I need a carrier for the power electronics of our survey boat, four a year. It rests on two 40 mm wide bearers whose centre lines are 260 mm apart, with M5 threads 680 mm apart along each. The loaded carrier must lift out through a hatch of 760 × 360 mm. The bay can be damp.

It holds about 6 kg, each unit on two screws through 4 mm ears (case size, then screw spacing, in mm):

- three solar chargers, 124 × 160, 176; plus output at one end, minus at the other
- fuse bar, 210 × 54, 228
- busbar, 210 × 30, 228
- battery monitor, 108 × 46, 126
- precharge unit, 60 × 74, 92
- contactor, 60 × 60, 78
- converter, 70 × 74, 92
- fuse box, 50 × 150, 168

Cables carry up to 100 A, so keep the heavy runs short.

The hatch limits the outline and ten units fill it, so the board is 720 × 340 mm, with 20 mm to spare at each end and 10 mm at each side. I choose 15 mm plywood: it insulates, takes wood screws anywhere and is light. It is routed in one go with all its holes, then varnished against the damp.

The three chargers stand in a row at 135 mm pitch, 11 mm apart. The fuse bar lies along the edge by their plus ends and the busbar along the other edge by their minus ends, so six charger cables stay short. The contactor, converter, precharge unit and fuse box share the remaining end, with the monitor beside the busbar.

Twenty 3.3 mm pilot holes fix every unit's place without marking out. A 19 mm screw through a 4 mm ear uses the full 15 mm of wood. Four 5.5 mm holes match the M5 threads in the bearers.

CAD program (FreeCAD, mm):

```python
"""Power rack."""

import FreeCAD as App
import Part
from FreeCAD import Vector

BEARER_Y = 130
SCREW_HOLE = 5.5
BOARD_T = 15  # marine plywood
RACK = (720, 340)
RACK_SCREW_X = 340
CHARGER = ((124, 160, 62), [(0, -88), (0, 88)], {"pv+": (-42, 58), "pv-": (-14, 58), "+": (42, -58), "-": (42, 58)})
BUSBAR = ((210, 30, 22), [(-114, 0), (114, 0)], {k: (30 * k - 90, 0) for k in range(7)})
FUSE_BAR = ((210, 54, 30), BUSBAR[1], {k: (24 * k - 96, 0) for k in range(9)})
MONITOR = ((108, 46, 40), [(-63, 0), (63, 0)], {"bank": (-36, 0), "load": (36, 0), "sense": (8, -12), "data": (-8, 12)})
PRECHARGER = ((60, 74, 40), [(0, -46), (0, 46)], {"in": (16, -22), "out": (-16, 22), "coil": (16, 22)})
CONTACTOR = ((60, 60, 56), [(0, -39), (0, 39)], {"in": (16, -14), "port": (-16, 14), "starboard": (-16, -14), "coil": (16, 14)})
CONVERTER = ((70, 74, 36), [(0, -46), (0, 46)], {"+": (20, -22), "-": (20, 22), "out+": (-20, -22), "out-": (-20, 22)})
FUSE_BOX = ((50, 150, 32), [(0, -84), (0, 84)], {"key": (0, 66), "-": (14, 66), **{k: (24 * (k % 2) - 12, 22 * (k // 2) - 62) for k in range(12)}})
CHARGER_ATS = [(10, 0), (145, 0), (280, 0)]
FUSE_BAR_AT, BUSBAR_AT, MONITOR_AT = (130, -138), (130, 140), (-85, 132)
PRECHARGER_AT, CONTACTOR_AT, CONVERTER_AT, FUSE_BOX_AT = (-190, -100), (-280, 0), (-110, 0), (-195, 62)


def unit_screws(*units):
    return [(at[0] + x, at[1] + y) for unit, at in units for x, y in unit[1]]


POWER_UNITS = [*[(CHARGER, at) for at in CHARGER_ATS], (FUSE_BAR, FUSE_BAR_AT), (BUSBAR, BUSBAR_AT), (MONITOR, MONITOR_AT), (PRECHARGER, PRECHARGER_AT),
               (CONTACTOR, CONTACTOR_AT), (CONVERTER, CONVERTER_AT), (FUSE_BOX, FUSE_BOX_AT)]
RACK_SCREWS = [(end * RACK_SCREW_X, side * BEARER_Y) for end in (1, -1) for side in (1, -1)]
WOOD_PILOT = 3.3
BOARD_CORNER = 15
size = (*RACK, BOARD_T)
holes = [(RACK_SCREWS, SCREW_HOLE), (unit_screws(*POWER_UNITS), WOOD_PILOT)]
corner = BOARD_CORNER

plate = Part.makeBox(*size, Vector(-size[0] / 2, -size[1] / 2, 0))
plate = plate.makeFillet(corner, [e for e in plate.Edges if e.BoundBox.ZLength > size[2] / 2])
plate = plate.cut([Part.makeCylinder(diameter / 2, size[2] + 2, Vector(x, y, -1))
                   for places, diameter in holes for x, y in places])

result = plate
Part.show(result)
```
